Two 608 ball bearings (8 × 22 × 7) share one 22 mm bore and carry a dosing screw. Between their inner rings sits a steel sleeve, 12 outside and 4.00 long, and a lock nut draws the inner rings together on it. I need the piece that keeps the outer rings apart.

It should hold them 0.05 mm further apart than the inner ones, so that the pair runs without axial play. The outer rings' flat faces reach from 18.4 to 21.4 mm across; inside that lie the shields, which must stay free. The screw's thrust passes from the upper outer ring through this piece to the lower one: 150 N in use, 220 N if the piston is blocked. A plate with four M3 screws also clamps the outer rings down on a shoulder, with an estimated 3 kN. Dry, indoors, no motion. One per instrument, 2,500 a year.

Only the width is critical here: 4.00 + 0.05 = 4.05 mm, with parallel faces. That is lathe work, so I turn the ring from 6061 bar and face it to width in a second set-up.

The outside is 21.9, which slides into the 22 bore and reaches past the outer edge of the rings' flats. The inside is 19, so the shields, which begin at 18.4, stay free, and the inner sleeve has 3.5 mm of air all round.

Contact runs from 19 to 21.4 across, 76 mm². Clamping and a blocked piston together press there with 3,220 / 76 = 42 MPa, and shorten the ring by about 0.002 mm. That is little beside 0.05, so aluminium is stiff enough, and it is quick to cut.

CAD program (CadQuery, mm):

```python
"""Bearing spacer."""

import cadquery as cq

BEARING_D = 22
BEARING_GAP = 4
BEARING_PRELOAD = 0.05

result = (
    cq.Workplane("XY")
    .circle((BEARING_D - 0.1) / 2)
    .circle((BEARING_D - 3) / 2)
    .extrude(BEARING_GAP + BEARING_PRELOAD)
)
```
